Grass and grit must be kept from the open gap under a drone motor's turning bell, by a part that is fitted before the coils and the bell. With z = 0 at the motor's foot, the fixed base is a 144 mm disc, 3 mm thick, with M3 threads at 63 mm either side of its centre and screw bosses that reach out to 68 mm radius; it stands on a mount flange that is also 144 mm across, and 4 mm thick; the bell's rim, 155 mm inside and 160 mm outside, turns at z = 11 at up to 2,300 rpm, and the coils begin at z = 16.5. The motor runs warm and wet, and 8,000 parts are needed a year.

A running gap that must stay even near a warm motor asks for a stiff plastic, so the ring is moulded in PA6-GF30. It is screwed down before the coils are fitted above it.

Its section is an upright skirt with a 2 mm deck inside. The deck lies on the base from 69.5 mm radius outward, which clears the screw bosses by over 1 mm. The skirt stands outside the base, about 2 mm thick. It starts at z = −2, below the joint, so that water drips off past it, and ends at z = 9.8, 1.2 mm under the bell's rim. At 158 mm across it stays just inside the bell's outline and does not catch grass.

Two ears reach inward to the M3 threads. Screw heads on the 2 mm deck end at z = 8, well below the coils. The skirt tapers slightly for release from the tool.

An unbroken deck would dam the base: rain that enters by the vents in the bell's top could stand up to 6.8 mm deep inside the skirt, and would only seep out under the deck. So four notches, 3 mm wide, cut through the deck from its inner edge out to the skirt, one on each side of either ear. They empty past the base's edge, behind the skirt, which reaches 5 mm below them.

The part in build123d (millimetres):

```python
"""Motor ring."""

import math
from build123d import *

CLEAR = {3: 3.4, 4: 4.5, 5: 5.5, 6: 6.6, 8: 9}
MOTOR_FLANGE_R = 72
BASE_FLOOR = 3
BELL_R = 80
BELL_Z = 11
RING_SCREWS = [(0, s * 63) for s in (-1, 1)]


def sin(angle):
    return math.sin(math.radians(angle))


def tan(angle):
    return math.tan(math.radians(angle))


def rectangle(x0, x1, y0, y1):
    return [(x0, y0), (x1, y0), (x1, y1), (x0, y1)]


def outline(points, radius=0, plane=Plane.XY):
    """A polygon on a plane, its corners rounded by one radius, or by one each."""
    ps, corners, edges = [Vector(p) for p in points], [], []
    radii = radius if isinstance(radius, (list, tuple)) else [radius] * len(ps)
    for before, p, after, r in zip(ps[-1:] + ps, ps, ps[1:] + ps[:1], radii):
        a, b = (before - p).normalized(), (after - p).normalized()
        half = a.get_angle(b) / 2
        corners.append((p + a * (r / tan(half)), p + (a + b).normalized() * (r / sin(half) - r), p + b * (r / tan(half))) if r else (p, p, p))
    for (start, middle, end), following, r in zip(corners, corners[1:] + corners[:1], radii):
        edges += [Edge.make_three_point_arc(start, middle, end)] if r else []
        edges.append(Edge.make_line(end, following[0]))
    return plane.location * Face(Wire(edges))


def turned(profile, at=(0, 0, 0)):
    """A solid of revolution about z from (radius, z) points."""
    return Pos(*at) * Solid.revolve(outline(profile, 0, Plane.XZ), 360, Axis.Z)


def pin(d, z0, z1, at=(0, 0), draft=0):
    """A round from z0, where it is d across, to z1."""
    return turned([(0, z0), (d / 2, z0), (d / 2 - abs(z1 - z0) * tan(draft), z1), (0, z1)], (*at, 0))


def block(x0, x1, y0, y1, z0, z1, radius=0):
    return Solid.extrude(outline(rectangle(x0, x1, y0, y1), radius, Plane.XY.offset(z0)), (0, 0, z1 - z0))


def cut(*solids):
    add(list(solids), mode=Mode.SUBTRACT)


inner, deck = MOTOR_FLANGE_R - 2.5, BASE_FLOOR + 2
with BuildPart() as ring:
    add(turned([(inner, BASE_FLOOR), (BELL_R - 3.6, BASE_FLOOR), (BELL_R - 3.3, -2), (BELL_R - 1, -2), (BELL_R - 1.3, BELL_Z - 1.2), (BELL_R - 3.2, BELL_Z - 1.2), (BELL_R - 3.4, deck), (inner, deck)]))
    for x, y in RING_SCREWS:
        add(block(-5.5, 5.5, *sorted((y * 0.92, y * 1.13)), BASE_FLOOR, deck, 2))
        cut(pin(CLEAR[3], BASE_FLOOR, deck, (x, y)))
        for s in (-1, 1):  # drain notches, which empty past the base's edge
            cut(block(*sorted((s * 7, s * 10)), *sorted((y * 1.05, y * 1.2)), BASE_FLOOR, deck))

result = ring.part
```
